We need the foremost cross-frame of an unmanned aircraft's pod. It holds the pod's formed shell in shape, supports the front of the deck and carries the airspeed probe.

Datum: the shell's rim, on the centre line. At the frame's front face the shell's inside is 92.3 mm to each side at the rim and 107.0 mm deep. Its sides lean in by 2° and its lower corners are rounded by about 40 mm. Six millimetres further aft the shell is 2.5 mm wider on each side. The deck's underside lies 6 mm below the rim.

The probe is a 12 mm tube, pointing forward, 22 mm below the rim. It weighs 90 g and may take a 50 N knock at its tip, 255 mm ahead. About 100 mm ahead of the frame it passes the shell's nose in a 12.4 mm hole, which steadies it. Expect damp air. 20 a year.

The frame only has to hold a shape and a light probe, so 6 mm plywood is enough. It bonds well to shell and deck, and laser cutting needs no tool.

A laser cuts square edges, but the shell narrows forward. I therefore take the outline at the front face, 0.15 mm inside the shell. The wedge that opens toward the rear face is filled with adhesive. The top is flat, 6 mm below the rim, for the deck.

The probe's hole is 12.3 mm, which leaves a bond line round the tube. Nearly 10 mm of wood remains above it. Below it, a window of 110 x 44 mm with 18 mm corners takes out weight. It leaves 16 mm under the probe's hole and 19 mm along the bottom, so the ring stays stiff where the probe pushes on it. Alone, 6 mm of plywood couldn't hold the knock's 50 N x 0.255 m = 12.8 N m. But the probe also bears on the hole in the shell's nose, so the frame takes about 50 x 155 / 100 = 78 N across its own hole. That is 1.1 MPa on the wood, which is little. Bare plywood would take up moisture from the damp air, swell and in time rot. Both faces and the window's edge therefore get two coats of polyurethane varnish once the frame is bonded into the shell, before the deck goes on and closes the nose. The top edge and the probe's hole stay free of varnish, because adhesive has to grip the wood there; it then seals them.

CAD program (FreeCAD, mm):

```python
"""Nose former. x runs across and y up; the origin is on the centre line, 48 below the shell's rim, in the middle of the thickness."""

import math
import FreeCAD as App
import Part
from FreeCAD import Vector

GLUE = 0.15
PLY = 6
WING_Z = 48
RIM_Z = WING_Z
DRAFT = 2
TUB_WALL = 1.9
NOSE_Y = 640
NOSE_LENGTH = 690
TUB_ROW = (178, 206, 78)  # half width, height and corner at NOSE_Y
FORMER_Y = 1220
PITOT_Z = 26
DECK_Z = RIM_Z - PLY


def tan(a):
    return math.tan(math.radians(a))


def pod_row(row, y, wall=0.0):
    """Sizes at y, less a wall; ahead of NOSE_Y they close on an ellipse."""
    taper = math.sqrt(1 - (max(y - NOSE_Y, 0) / (NOSE_LENGTH - wall)) ** 2)
    return [(v - wall) * taper for v in row]


def bezier(points):
    curve = Part.BezierCurve()
    curve.setPoles(points)
    return curve.toShape()


def former(y, full=0.55):
    """The tub's section below the deck, as a face in the drawing plane: x across, y up."""
    w, h, r = pod_row(TUB_ROW, y + PLY, TUB_WALL + GLUE)
    lean = tan(DRAFT)
    knee = w - lean * (h - r)
    bottom = RIM_Z - h
    deck = Vector(w - lean * (RIM_Z - DECK_Z), DECK_Z, 0)
    corner = [
        Vector(knee, bottom + r, 0),
        Vector(knee - lean * full * r, bottom + r - full * r, 0),
        Vector(knee - r + full * r, bottom, 0),
        Vector(knee - r, bottom, 0),
    ]
    left_deck = Vector(-deck.x, deck.y, 0)
    left_corner = [Vector(-p.x, p.y, 0) for p in reversed(corner)]
    return Part.Face(Part.Wire([
        Part.makeLine(deck, corner[0]),
        bezier(corner),
        Part.makeLine(corner[-1], left_corner[0]),
        bezier(left_corner),
        Part.makeLine(left_corner[-1], left_deck),
        Part.makeLine(left_deck, deck),
    ]))


outline = former(FORMER_Y)
frame = outline.extrude(Vector(0, 0, PLY / 2)).fuse(outline.extrude(Vector(0, 0, -PLY / 2))).removeSplitter()

spar_hole = Part.makeCylinder(12 / 2 + GLUE, 2 * PLY, Vector(0, PITOT_Z, -PLY))

window = Part.makeBox(110, 44, 2 * PLY, Vector(-110 / 2, -18 - 44 / 2, -PLY))
window = window.makeFillet(18, [e for e in window.Edges if abs(e.Length - 2 * PLY) < 1e-6])

frame = frame.cut(spar_hole).cut(window)

# Once bonded into the shell, both faces and the window's edge are varnished; the top edge and the probe's hole stay bare for adhesive
result = frame
Part.show(result)
```
